- One of two folding blades of a drone's propeller that turns clockwise seen from above.
- Datum: the blade's pin, 2.4 mm thick, 7.2 mm from the rotor's axis and parallel to it.
- The blade's root turns between a hub and a bar 3.2 mm apart. On the hub lies a wave washer, 5 mm across and 0.3 mm high when fitted, which presses with 1.5 N.
- The next rotor's axis is 185 mm away in plan, with this propeller's mirror image.
- Up to 11,000 rpm; 2.15 N of lift per blade at full throttle, about 1 N in hover, where efficiency sets the flight time.
- Spin flings the blade out; it folds by hand.
- Outdoors, dry, 0 to 40 °C.
- 80,000 a year.

Hover efficiency asks for the largest disc. The blade reaches 84 mm from its pin, which makes a 183 mm propeller and leaves about 2 mm to the next disc.

The chord is widest near the root, 22 mm at 19 mm from the pin, and falls to 12 mm at 68 mm. The angle falls from 18° to 11° on the way, because the outer part moves faster. The nose is round and the section keeps 0.9 mm along the pin, about 0.8 mm square to its faces, so that the mould fills. Over the last millimetre it tapers to an edge of 0.5 mm, thicker than ideal for the air.

PA6-GF30, injection moulded, is stiff and light. Its 1.5 cm³ weigh about 2.05 g; at a 41 mm radius, 11,000 rpm pulls with 111 N. The eye, 7.4 mm round a 2.5 mm hole and 3.1 mm high, takes this at about 7.6 MPa. A pocket 0.2 mm deep under the eye makes room for the washer, which the pin centres. Three low ribs lie on the root.

The model, in CadQuery:

```python
"""Clockwise blade."""

import math
import cadquery as cq

HUB_Z = (15.7, 17.2)
BAR_Z = (20.4, 22)
PIN_D = 2.4
BLADE_ROWS = [(1.5, 2.9, 0, -2.9, 0, 2.4), (4, 3.7, 0.2, -3.8, -0.1, 2.3), (7, 5.4, 0.9, -5.8, -0.6, 2.1), (12, 8, 2.4, -9.6, -2.4, 1.8), (19, 9, 3.2, -13, -3.9, 1.6), (30, 8.3, 3.2, -12.1, -2.9, 1.45), (50, 6.6, 3, -9.4, -0.8, 1.25),
              (68, 4.9, 3.2, -7.3, 0.9, 1.15), (75, 2.9, 3.3, -6.9, 1.7, 1.1), (80, -0.8, 3.4, -7.3, 2.4, 1.05), (83, -4.2, 3.5, -8, 3, 1), (84, -6, 3.5, -8, 3.2, 0.95)]
BLADE_CAMBER, BLADE_EYE = 0.045, 7.4
AEROFOIL = [(0.03, 0.5), (0.12, 0.83), (0.35, 1), (0.7, 0.72)]  # share of the chord, and of the thickness
BLADE_WALL, BLADE_TAPER, BLADE_EDGE = 0.9, 1, 0.5  # the section keeps the least wall that fills, then tapers to the land of its trailing edge
BLADE_RIBS, BLADE_RIB = [(7.5, 4.6), (9.5, 3.4), (11.5, 2.2)], (0.8, 0.2)  # on the root: distance from the pin and length; width and height
BLADE_Z = 18.8
Z = cq.Vector(0, 0, 1)
SIDES = (1, -1)


def even(rows, count):
    """Rows at even steps, on curves that pass through the given ones and never overshoot them."""
    steps = [math.hypot(b[0] - a[0], max(abs(v - u) for u, v in zip(a[1:], b[1:]))) for a, b in zip(rows, rows[1:])]
    rates = [[(v - u) / h for u, v in zip(a, b)] for a, b, h in zip(rows, rows[1:], steps)]
    slopes = [rates[0], *([2 * p * q / (p + q) if p * q > 0 else 0 for p, q in zip(a, b)] for a, b in zip(rates, rates[1:])), rates[-1]]
    out = []
    for i in range(count):
        s, k = i * sum(steps) / (count - 1), 0
        while k < len(steps) - 1 and s > steps[k]:
            s, k = s - steps[k], k + 1
        t, h = s / steps[k], steps[k]
        out.append([(1 + 2 * t) * (1 - t) ** 2 * a + t * (1 - t) ** 2 * h * p + t * t * (3 - 2 * t) * b + t * t * (t - 1) * h * q for a, b, p, q in zip(rows[k], rows[k + 1], slopes[k], slopes[k + 1])])
    return out


def blade_sections():
    """For each row the points of the camber line, from the leading edge, with half the thickness there."""
    for r, lead, lead_z, trail, trail_z, thick in even(BLADE_ROWS, 24):
        camber = BLADE_CAMBER * (lead - trail) * min((r - BLADE_ROWS[0][0]) / 12, 1)
        chord, root = lead - trail, max(1 - (r - BLADE_ROWS[0][0]) / 9, 0) ** 2
        wall, edge = (least + (share * thick - least) * root for least, share in ((BLADE_WALL, 0.7), (BLADE_EDGE, 0.6)))
        stations = [(0, 0), *((t, max(full * thick, wall * (t > 0.1))) for t, full in AEROFOIL), (1 - min(BLADE_TAPER / chord, 0.18), wall), (1, edge)]
        yield [(cq.Vector(r, lead - chord * t, lead_z + (trail_z - lead_z) * t + camber * 4 * t * (1 - t)), high / 2) for t, high in stations]


def blade_skin():
    """A round nose, and a thin trailing edge."""
    wires, spots = [], [math.sqrt(t) for t in (0, *(t for t, _ in AEROFOIL), 0.9)]
    for line in blade_sections():
        (*upper, top), (*lower, low) = ([p + Z * (way * half) for p, half in line] for way in SIDES)
        nose = cq.Edge.makeSpline([*lower[:0:-1], *upper], parameters=[*(-u for u in spots[:0:-1]), *spots])
        tail = [upper[-1], top, low, lower[-1]]
        wires.append(cq.Wire.assembleEdges([nose, *(cq.Edge.makeLine(a, b) for a, b in zip(tail, tail[1:]))]))
    return cq.Workplane(obj=cq.Solid.makeLoft(wires))


BLADE_WASHER = (5, 2.6, 0.3)  # a wave washer, 0.5 high when free: outside, bore, and the height at which it presses with 1.5 N
EYE_Z = (HUB_Z[1] + 0.1 - BLADE_Z, BAR_Z[0] - BLADE_Z)  # the washer presses the eye up against the bar


def make_anticlockwise_blade():
    """Its pin stands on the origin; it reaches along x, and +y leads."""
    wide, high = BLADE_RIB
    skin = blade_skin()
    blade = (
        cq.Workplane("XY", origin=(0, 0, EYE_Z[0]))
        .circle(BLADE_EYE / 2)
        .extrude(EYE_Z[1] - EYE_Z[0])
        .union(skin)
    )
    for r, long in BLADE_RIBS:
        rib = (
            cq.Workplane("XY", origin=(r, -0.6, 0.4))
            .slot2D(long, wide, 90)
            .extrude(3.6)
            .intersect(skin.translate((0, 0, high)))
        )
        blade = blade.union(cq.Workplane(obj=max(rib.solids().vals(), key=lambda s: s.Volume())))
    pin_hole = cq.Workplane("XY", origin=(0, 0, -3)).circle((PIN_D + 0.1) / 2).extrude(6)
    washer_room = (
        cq.Workplane("XY", origin=(0, 0, HUB_Z[1] - BLADE_Z))
        .circle((BLADE_WASHER[0] + 0.3) / 2)
        .extrude(BLADE_WASHER[2])
    )
    return blade.cut(pin_hole).cut(washer_room)


piece = make_anticlockwise_blade()

result = piece.mirror("XZ")
```
